- A fixed axle on which the front track wheel of an underwater crawler turns.
- Datum: middle of the wheel. Bearings, seals and fork legs are symmetric about it.
- Two 6204 bearings (20 x 47 x 14) sit from 15.5 to 29.5 each side. The axle must locate their inner rings both ways.
- Two rubber lip seals for a 20 mm shaft run from 31.5 to 38.5 each side. Gritty water is outside them.
- Fork legs, 8 thick, have inner faces 82.5 apart. An M10 x 25 bolt comes through each leg into the axle's end.
- The bolt at the outer end is hollow and carries a grease nipple. Grease must reach the space between the bearings, and be renewed daily.
- Load: 9 kN across the axle, shared by the bearings.
- 60 a year.

The seals settle the material and finish. Grit under a lip wears a soft shaft and rust ruins it, so the axle is turned from 304 stainless, and the seal lands are hard-chromed: turned to 19.9, plated to 20.

It is 81.9 long, 0.6 less than the gap, so it slips between the legs and the bolts pull them up to it. A 26 mm collar, 31 long, stops the bearings from inside; a circlip in a 19 mm groove holds each from outside. The seats are 20.006 for a light press.

Each bearing passes on 4.5 kN, 18.5 mm from the end: 83 N m. With the 10 mm thread bored out, the 20 mm section has 736 mm3, so 113 MPa.

Threads are 22 deep for the bolts' 17. From the outer end a 5 mm way runs on to the middle, where a 4 mm cross hole opens through the collar between the bearings.

CAD program (CadQuery, mm):

```python
"""Idler axle."""

import cadquery as cq

SIDES = (-1, 1)
BEARING_D = 20
BEARING_W = 14
JOURNAL_D = BEARING_D + 0.006
SEAT_DEPTH = 24
CIRCLIP_GROOVE_D = 19
CIRCLIP_GROOVE_W = 1.3
AXLE_COLLAR_D, AXLE_TAP_DEPTH = 26, 22
SEAL_LAND_D, GREASE_WAY_D, GREASE_HOLE_D = 19.9, 5, 4  # hard chrome brings the land to 20
IDLER_HUB_W = 79
FRAME_IN = 100
FORK_T = 8
GUIDE_PLAY = 1.5
FORK_OUT = FRAME_IN - GUIDE_PLAY
FORK_IN = FORK_OUT - 2 * FORK_T
AXLE_PLAY = 0.6
IDLER_AXLE_L = FORK_IN - AXLE_PLAY
length = IDLER_AXLE_L
wheel_width = IDLER_HUB_W

grooves = wheel_width - 2 * (SEAT_DEPTH - BEARING_W) + CIRCLIP_GROOVE_W
journal = cq.Workplane("XY").circle(JOURNAL_D / 2).extrude(grooves / 2, both=True)
collar = cq.Workplane("XY").circle(AXLE_COLLAR_D / 2).extrude(wheel_width / 2 - SEAT_DEPTH, both=True)
circlip_grooves = (
    cq.Workplane("XZ")
    .pushPoints([(CIRCLIP_GROOVE_D / 2 + 1, s * grooves / 2) for s in SIDES])
    .rect(2, CIRCLIP_GROOVE_W)
    .revolve(360, (0, 0, 0), (0, 1, 0))
)
grease_hole = cq.Workplane("YZ").circle(GREASE_HOLE_D / 2).extrude(AXLE_COLLAR_D, both=True)

shaft = (
    cq.Workplane("XY")
    .cylinder(length, SEAL_LAND_D / 2)
    .faces("|Z")
    .edges()
    .chamfer(1)
    .union(journal)
    .union(collar)
    .cut(circlip_grooves)
)
for end in ("<Z", ">Z"):
    shaft = (
        shaft.faces(end)
        .workplane(origin=(0, 0, 0))
        .cboreHole(8.5, 10, AXLE_TAP_DEPTH, AXLE_TAP_DEPTH + 4)
    )
shaft = (
    shaft.faces(">Z")
    .workplane(origin=(0, 0, 0))
    .hole(GREASE_WAY_D, length / 2 + GREASE_HOLE_D)
    .cut(grease_hole)
)

result = shaft
```
